Design the shaft that carries the single driven wheel of a rail-riding welding carriage, turning at 12 rpm with up to 2.6 N m. From the outer face of the front bearing (bore 10, width 8 mm), a ring follows to 13.6 mm, a sliding gear of 12 mm bore occupies 13.6 to 40.2 mm and must move 9.9 mm toward the wheel and stop there, the rear bearing (bore 15) sits at 65.2 to 74.2, a 15 mm lip seal at 75.2 to 80.2, and the wheel, bore 12, at 83.7 to 110.7. The wheel carries 1.5 kN at worst, at 97.2 mm; the gear room is greased, the wheel end is exposed, and ten shafts are made a year.

The overhung wheel sets the strength. Its load acts 27.5 mm from the middle of the rear bearing: 1.5 kN × 27.5 mm = 41 N m, or 125 MPa in the 15 mm section. The highest plain stress is at the end of the gear's keyseat, 42 mm from the front bearing's middle: that bearing's 0.63 kN makes 26 N m there, about 200 MPa in the weakened 12 mm section. This bending reverses every turn, so I use heat-treated 42CrMo4. The foot of the collar, 4 mm further on, is the weaker spot: 29 N m make 170 MPa there, and a sharp corner could treble that to about 500 MPa, which is all that this steel bears in reversed bending. I therefore give that corner a 0.4 mm radius, which brings the peak down to about 390 MPa. The gear stops against this face, so I ask its designer for a 0.5 mm chamfer at the wheel end of its bore, to clear the radius.

The shaft is turned, with ground seats. A 19 mm collar does two jobs: one face locates the rear bearing, the other stops the sliding gear after 9.9 mm. The 15 mm diameter runs on as the seal's land, and its end is the wheel's shoulder. That end has only a 0.3 mm chamfer, too short to spread the seal's lip when the axle is pushed through it, and a longer one would use up the shoulder. The axle therefore goes in with a tapered sleeve over its 12 mm end, 15 mm outside at the shoulder and 13 mm at the tip, which comes off before the wheel's key goes in.

Both hubs pass their torque through 4 mm keys. The gear's is 28 mm long, to guide it as it slides, and the wheel's 16 mm. An M10 thread beyond the wheel takes a nut that clamps it to the shoulder.

The part in build123d (millimetres):

```python
"""Wheel axle, with z toward the wheel; z = 0 lies 38.2 mm from the front bearing's outer face."""

from math import radians, sin
from build123d import *

FIT = 0.008  # interference of a bearing's inner ring on its k5 shaft
END_PLAY = 0.3  # of a shaft between its bearings
EDGE = 0.4  # chamfer of turned edges
GASKET_T = 0.5
KEY_SEAT = {2: (1.2, 1.0), 4: (2.5, 1.8)}  # DIN 6885: depth in shaft and hub by width
FLANGE_Y = 53
FLANGE_T = 12
FOOT_FRONT = -14
FOOT_R = 14
SPLIT_Y = FOOT_FRONT - FOOT_R
AXLE_BOSS_IN = -55
LEVER_UP = 18
COVER_SEAT = 10  # depth of the axle's front bearing
SHAFT_D, KEY_W = 12, 4
GEAR_Y = -6
GEAR_FACE = 8
GROOVE_W = 5.2
GROOVE_RIM = 3
SHIFT_ANGLE = 16
SHIFT = LEVER_UP * sin(radians(SHIFT_ANGLE))
GROOVE_Y = FOOT_FRONT - SHIFT
HUB_Y = GROOVE_Y - GROOVE_W / 2 - GROOVE_RIM
FRONT_BEARING_Y = SPLIT_Y - GASKET_T - COVER_SEAT + END_PLAY
REAR_BEARING_Y = SPLIT_Y - AXLE_BOSS_IN
AXLE_COLLAR_D = 19
AXLE_CORNER = 0.4  # radius at the foot of the collar; a 0.5 mm chamfer in the gear's bore clears it
AXLE_END = 87
GEAR_KEY_Y, GEAR_KEY_L, WHEEL_KEY_Y, WHEEL_KEY_L = -6, 28, 58, 16
WHEEL_L = 27
WHEEL_Y = FLANGE_Y + (FLANGE_T - WHEEL_L) / 2


def half_section(outside, inside=(), start=0.0, edge=EDGE):
    """Half section of a turned piece. Steps are (diameter, end) or (diameter, diameter, end) for a taper; outer corners are chamfered."""

    def run(steps):
        points, z = [], start
        for *diameters, end in steps:
            points += [(diameters[0] / 2, z), (diameters[-1] / 2, end)]
            z = end
        return points

    ring = run(outside) + run(inside or [(0, outside[-1][-1])])[::-1]
    ring = [Vector(p) for k, p in enumerate(ring) if p != ring[k - 1]]
    points = []
    for before, corner, after in zip(ring[-1:] + ring, ring, ring[1:] + ring[:1]):
        back, on = before - corner, after - corner
        sharp = corner.X > 0 and on.normalized().cross(back.normalized()).Z > 0.9
        cut = round(min(edge, 0.4 * back.length, 0.4 * on.length), 2)
        points += [corner + back.normalized() * cut, corner + on.normalized() * cut] if sharp and cut >= 0.15 else [corner]
    with BuildSketch(Plane.XZ) as section:
        Polygon(*points, align=None)
    return section.sketch


def key_seat(shaft, z, length, width=KEY_W):
    """DIN 6885 keyseat on the +x side of a shaft along z."""
    with BuildPart() as pocket:
        with BuildSketch(Plane((shaft / 2 - KEY_SEAT[width][0], 0, z), (0, 0, 1), (1, 0, 0))):
            SlotOverall(length, width)
        extrude(amount=width)
    return pocket.part


# For fitting, a tapered sleeve over the wheel's seat leads the seal's lip onto the 15 mm land.
WHEEL_END = WHEEL_Y + WHEEL_L
AXLE_STEPS = [(10 + FIT, HUB_Y), (SHAFT_D - 0.03, GEAR_Y + GEAR_FACE + 2 * SHIFT), (AXLE_COLLAR_D, REAR_BEARING_Y), (15 + FIT, WHEEL_Y), (SHAFT_D - 0.02, WHEEL_END - 2), (7.8, WHEEL_END + 1), (10, AXLE_END)]

with BuildPart() as axle:
    revolve(half_section(AXLE_STEPS, start=FRONT_BEARING_Y, edge=0.3), Axis.Z)
    fillet(axle.edges().filter_by(GeomType.CIRCLE).filter_by(lambda e: abs(e.center().Z - AXLE_STEPS[1][1]) < 0.01 and e.radius < SHAFT_D / 2), AXLE_CORNER)
    add(key_seat(SHAFT_D, GEAR_KEY_Y, GEAR_KEY_L), mode=Mode.SUBTRACT)
    add(key_seat(SHAFT_D, WHEEL_KEY_Y, WHEEL_KEY_L), mode=Mode.SUBTRACT)

result = axle.part
```
